Two shelf bays stand side by side in a nitrogen chamber. Between them, one upright on the front wall and one on the back wall hold the inner ends of all the shelves.
- Its clip faces are 53 mm either side of the centre line.
- Clips are 2 mm blades, 40 mm from the wall, with a 14 mm high hook and a finger 50 mm lower. They need places every 50 mm. Four clips act at once, each with up to 442 N.
- At the front, it encloses screw blocks 15 mm deep, and door switches and wires up to 50 mm from the centre line.
- At the back, a 16 mm gas tube runs down its face. Two tube clips take M4 screws 16 mm to one side of the centre line, 100 and 1,100 mm below the ceiling.
- The ceiling, 1,270 mm above the floor, rests on it; leave 60 mm free at the floor.
- Gas and a wiping cloth must reach inside.
- 300 a year, one shape for both places.

A channel with its open side to the wall serves both bays at once: each flange takes the clips of one bay, and the space between covers blocks, switches and wires. It is 106 mm wide and 60 mm deep, laser-cut and folded from 1.5 mm 304. Inside, 51.5 mm either side of centre just clears the switches.

Each flange has 22 slots of 2.4 × 16 mm, 40 mm from the wall. A clip bears on 2 × 1.5 mm of slot edge, so 442 N gives 147 MPa, against about 205 MPa yield.

Twelve windows in the face, 75 × 65 mm, let gas sweep the inside and a cloth reach in. Plain laser-cut edges would be sharp where fingers follow the cloth, so the windows' edges are broken by 0.3 mm at 45 degrees on both faces, ground before the sheet is folded. The channel is 1,200 mm long, so it meets the ceiling and stays open 70 mm above the floor.

The tube clips need threads that thin sheet can't give, so there are 5.4 mm holes for clinch nuts, placed in the metal between windows. Only two are used, but four make the part fit either way up, at the front or the back.

CAD program (build123d, mm):

```python
"""Centre upright, lying down: y runs along its height from the middle, x from the centre line, and z from the wall."""

from build123d import *

T_RACK = 1.5
BEND_R = 1.5
EDGE_BREAK = 0.3  # ground at 45 degrees on the windows' edges, before folding
CLINCH_D = 5.4
UPRIGHT_L, UPRIGHT_D, POST_W, SLOT_Y = 1200, 60, 106, 40
SLOT_W, SLOT_L, SLOT_PITCH, SLOTS = 2.4, 16, 50, 22
WIPE_L = 75
WIPE_PITCH = 100
WIPES = 12
CENTRE_WIPE = 65
BAND_REACH = 16
BAND_PITCH = 1000
CUT = Mode.SUBTRACT


def folded(points, length, t, radius=BEND_R):
    """Sheet folded along y; points are (x, z) on its outer face, with the metal to their right."""
    with BuildPart() as part:
        with BuildSketch(Plane.XZ):
            with BuildLine():
                way = [(Vector(b) - Vector(a)).normalized().rotate(Axis.Z, -90) * t / 2 for a, b in zip(points, points[1:])]
                middle = [Vector(p) + sum(way[max(i - 1, 0):i + 1], Vector()) for i, p in enumerate(points)]
                FilletPolyline(*middle, radius=radius + t / 2)
            trace(line_width=t)
        extrude(amount=length / 2, both=True)
    return part.part


def upright(points, wipe_w):
    with BuildPart() as part:
        add(folded(points, UPRIGHT_L, T_RACK))
        with BuildSketch(Plane.YZ):
            with Locations((0, SLOT_Y)):
                with GridLocations(SLOT_PITCH, 0, SLOTS, 1):
                    Rectangle(SLOT_L, SLOT_W)
        extrude(amount=POST_W, both=True, mode=CUT)
        with BuildSketch(Pos((points[1][0] + points[2][0]) / 2, 0, UPRIGHT_D)):
            with GridLocations(0, WIPE_PITCH, 1, WIPES):
                SlotOverall(WIPE_L, wipe_w, rotation=90)
        extrude(amount=-T_RACK, mode=CUT)
        windowed = part.faces().filter_by(Axis.Z).sort_by(Axis.Z)[-2:]  # both faces of the sheet
        chamfer([edge for face in windowed for wire in face.inner_wires() for edge in wire.edges()], EDGE_BREAK)
    return part.part


with BuildPart() as part:
    add(upright([(-POST_W / 2, 0), (-POST_W / 2, UPRIGHT_D), (POST_W / 2, UPRIGHT_D), (POST_W / 2, 0)], CENTRE_WIPE))
    with GridLocations(2 * BAND_REACH, BAND_PITCH, 2, 2):
        Hole(CLINCH_D / 2)  # for the gas tube's clips, either way up

result = part.part
```
